A toy robot's right shoulder is a hollow ball in two halves, split fore and aft at z = 0. This is the front half. Datum: the ball's centre; the torso lies toward +x.

- Torso: face at x = 14.3. Behind it come a 14.3 mm bore through a 1.6 mm wall, a room 19.6 mm across and 3.4 deep, and a rib, 7.2 mm in, that closes to 14.3 mm on a rubber ring, 12 × 1.5 mm. The ball turns there all round, braked by the ring.
- Upper arm: inside the ball, about half a disc, of 20.2 mm radius and 7.6 thick, turns about z. Its link, 11 wide, hangs down and lifts 80° outward.
- Rear half: its pivot ends at z = 3.9, with a 2.3 mm screw that reaches z = 9.9. Two tongues, 1.2 high, stand on its inner side at y = ±11.
- Load: 90 N along the arm.
- Yearly: 100,000, glossy.

Disc and ball must nest closely, so the ball's radius is 21.5 mm with a 1.6 mm wall, thinned to 1.1 over the disc's edge for 0.2 mm of clearance. ABS, injection moulded, gives the gloss.

A slot lets the link out. Its lower end stops the hanging arm; the inside of the flat facing the torso stops the disc's rim at full lift.

That flat is 2.2 mm thick, as it carries half of a hollow stub. The stub has a 14 mm journal, a 19 mm flange behind the torso's wall, and a groove 12 mm across for the ring, which is squeezed from 1.5 to 1.17 mm. With both halves closed, 90 N on a 15 mm lever gives 1,350 / 235 = 6 MPa in the journal.

A 4.6 mm boss meets the rear pivot and takes the screw. Round its root the wall is thinned to 1.1 mm against sink marks. Two recesses receive the tongues. The slot's edges lean 3°, where the mould shuts on them.

The model, in CadQuery:

```python
"""Right ball front."""

import math
import cadquery as cq

WALL = 1.6
DRAFT = 1
RIB_DRAFT = 0.6
LIP_HEIGHT = 1.2
SHUT_OFF = 3  # lean of a notch's edges in a seam, where the mould's halves shut on each other
RELIEF, MOAT = 0.7, 1.3  # round the root of a boss or cradle the wall is thinned to this share, over this width, so that the gloss doesn't sink
FAR = 48  # past the deepest shell
PILOT_D = 1.8
BOSS_D = 5
SLIM_BOSS_D = 4.6
CORD = 1.5
GROOVE = 1.25
BIG_PIVOT = (7, 9.5, 6, 4.2)  # radii of journal, flange, ring seat and bore
FLANGE_FROM, FLANGE_TO, RING_FROM, STUB_END = WALL + 0.3, 4.6, 6.3, 9.3  # from the outside of the bearing wall
RING_TO, RING_COLLAR = RING_FROM + GROOVE * CORD, 0.7
BALL_R = 21.5
BALL_FLAT = 14
SLOT_TOP = 41
BAND_R = 20.2
FLAT_WALL = 2.2  # the ball's flat carries its stub
LINK_W = 11
LINK_T = 7.6
LINK_HALF = LINK_T / 2


def tan(degrees):
    return math.tan(math.radians(degrees))


def polar(radius, degrees):
    return radius * math.cos(math.radians(degrees)), radius * math.sin(math.radians(degrees))


def post(d, z0, z1, draft=RIB_DRAFT):
    """A round boss or hole, d across at z0; it widens toward z1 by the draft."""
    height = z1 - z0
    return cq.Workplane(obj=cq.Solid.makeCone(d / 2, d / 2 + height * tan(draft), height, cq.Vector(0, 0, z0)))


def stub(pivot, x):
    """The turning part of a friction pivot, along -x from the bearing wall at x, with the groove of its ring: the upper half."""
    journal, flange, seat, _ = pivot
    collar = seat + RING_COLLAR
    profile = [(1, 0), (1, journal), (-FLANGE_FROM + 0.1, journal), (-FLANGE_FROM, flange), (-FLANGE_TO, flange),
               (-FLANGE_TO - 0.1, journal), (-RING_FROM, journal), (-RING_FROM, seat), (-RING_TO, seat), (-RING_TO, collar),
               (-STUB_END + 0.5, collar), (-STUB_END, collar - 0.5), (-STUB_END, 0)]
    return cq.Workplane("XY", origin=(x, 0, 0)).polyline(profile).close().revolve(180, (0, 0, 0), (1, 0, 0))


def ball_skin(wall):
    radius = BALL_R - wall
    flat = (
        cq.Workplane("XY")
        .box(20, 60, 60)
        .translate((-10, 0, 0))
        .rotate((0, 0, 0), (0, 1, 0), DRAFT)
        .translate((wall * FLAT_WALL / WALL - BALL_FLAT, 0, 0))
    )
    return (
        cq.Workplane("XY")
        .moveTo(radius, 0)
        .threePointArc((0, radius), (-radius, 0))
        .close()
        .revolve(180, (0, 0, 0), (1, 0, 0))
        .cut(flat)
    )


stub_x = -BALL_FLAT - 0.3
meet = LINK_HALF + 0.1

track = ball_skin(BALL_R - BAND_R - 0.2).intersect(
    cq.Workplane("XY")
    .center(30 + FLAT_WALL + 0.1 - BALL_FLAT, 0)
    .rect(60, 60)
    .extrude(LINK_HALF + 0.2)
)

# the slot whose lower end stops the upper arm, and the bore of the stub
slot = (
    cq.Workplane("XY")
    .polyline([(-LINK_W / 2, -8), (-LINK_W / 2, -26), (26, -26), polar(34, SLOT_TOP), polar(12, SLOT_TOP)])
    .close()
    .offset2D((LINK_HALF - 0.2) * tan(SHUT_OFF), "intersection")
    .extrude(LINK_HALF + 0.2, taper=SHUT_OFF)
)
bore = cq.Workplane("YZ", origin=(stub_x + 3, 0, 0)).circle(BIG_PIVOT[3]).extrude(-STUB_END - 4)

inset, grow = FLAT_WALL / 2, 0.3
lip = (
    cq.Workplane("XY")
    .pushPoints([((FLAT_WALL + inset + grow) / 2 - BALL_FLAT, y) for y in (11, -11)])
    .rect(FLAT_WALL - inset + grow, 5.5 + grow)
    .extrude(LIP_HEIGHT + 0.2)
)

# the room that thins the shell's wall round the boss
moat = (
    cq.Workplane("XY", origin=(0, 0, 3))
    .circle(BOSS_D / 2 + MOAT)
    .extrude(FAR - 3)
    .intersect(ball_skin(RELIEF * WALL))
)

half = (
    ball_skin(0)
    .cut(ball_skin(WALL))
    .cut(track)  # of the upper arm's band
    .union(stub(BIG_PIVOT, stub_x))
    .cut(slot)
    .cut(bore)
    .cut(lip)
    .cut(moat)
    .union(post(SLIM_BOSS_D, meet, BALL_R - WALL / 2))
    .cut(post(PILOT_D, meet, BALL_R - RELIEF * WALL, -RIB_DRAFT))
)

result = half.mirror("YZ")
```
